This plug sits on the inner end of a sliding handle tube and carries the ball that locks it. Distances run from that tube's end face, positive away from the tube.

The sliding tube is 13 mm outside and 11 inside. After assembly a bead, 2 mm wide and 0.5 deep, is rolled into it at -7.5 mm and must hold the plug. The plug slides in a fixed tube of 16 mm bore, dry, with grit about. A rivet in that bore limits the plug at 48 mm.

A 6 mm push rod comes through the sliding tube; its tip rests at 20 mm and moves 6 mm further in. A spring, 5.6 mm across and 16 long, fills the space from the tip to 36 mm and pushes the rod back. A 6.5 mm steel ball at 16 mm moves radially on the rod.

Pull on the ball: 100 N. Each handle has two plugs, 8,000 a year.

Sliding dry in a metal tube and guiding a ball calls for a low-friction plastic that machines cleanly. Acetal, turned from bar and cross-drilled in a jig, needs no mould.

The head is 15.5 mm in diameter, 0.25 mm a side smaller than the bore, and 40 mm long, so it stops 8 mm short of the rivet. Behind it, an 11 mm shank goes 15 mm into the sliding tube. A groove halfway along takes the rolled bead. Its 0.5 mm step bears the 100 N at about 6 MPa.

A 6.3 mm bore runs in from the shank's end for rod and spring. It stops 4 mm before the far face, and that floor is the spring's seat.

The ball's hole is 6.7 mm, drilled from one side into the bore, so the ball moves freely, with 0.1 mm of play a side. The wall around it is 4.6 mm thick, but the ball touches it only in a narrow band round its middle. By Hertz's formula, with a modulus of 2,800 MPa for acetal, the 100 N presses on a patch about 4.2 by 0.43 mm: some 70 MPa on average and 107 at the peak. That is about where acetal, which yields at some 65 MPa, begins to take a dent. The dent widens the band and so eases the pressure: at 0.05 mm deep it is 1.1 mm wide and bears less than 30 MPa. The wall holds, and the lock gains about that much play.

The model, in FreeCAD:

```python
"""Lock plug. Its far face is at z = 0 and the sliding tube's end face at z = 40; z rises into that tube."""

import FreeCAD as App
import Part
from FreeCAD import Vector

OUTER_D = 18
INNER_D = 13
TUBE_WALL = 1
PLUG_HEAD = 40
PLUG_SHANK = 15
PLUG_END = 4
BALL_X = 24
BALL_HOLE = 6.7
CRIMP = (2, 0.5)  # width and depth of the bead that is rolled into the sliding tube
ROD_D = 6

PLUG_D, PLUG_BORE, SHANK_D = OUTER_D - 2 * TUBE_WALL - 0.5, ROD_D + 0.3, INNER_D - 2 * TUBE_WALL

head = Part.makeCylinder(PLUG_D / 2, PLUG_HEAD)
shank = Part.makeCylinder(SHANK_D / 2, PLUG_SHANK, Vector(0, 0, PLUG_HEAD))
bore = Part.makeCylinder(PLUG_BORE / 2, PLUG_HEAD + PLUG_SHANK - PLUG_END, Vector(0, 0, PLUG_END))
p = head.fuse(shank).cut(bore)

# the tube is crimped into this groove
groove_base = Vector(0, 0, PLUG_HEAD + PLUG_SHANK / 2 - CRIMP[0] / 2)
groove = Part.makeCylinder(SHANK_D / 2 + CRIMP[1], CRIMP[0], groove_base).cut(
    Part.makeCylinder(SHANK_D / 2 - CRIMP[1], CRIMP[0], groove_base)
)
ball_hole = Part.makeCylinder(BALL_HOLE / 2, PLUG_D / 2, Vector(-PLUG_D / 2, 0, BALL_X), Vector(1, 0, 0))

result = p.cut(groove).cut(ball_hole)
Part.show(result)
```
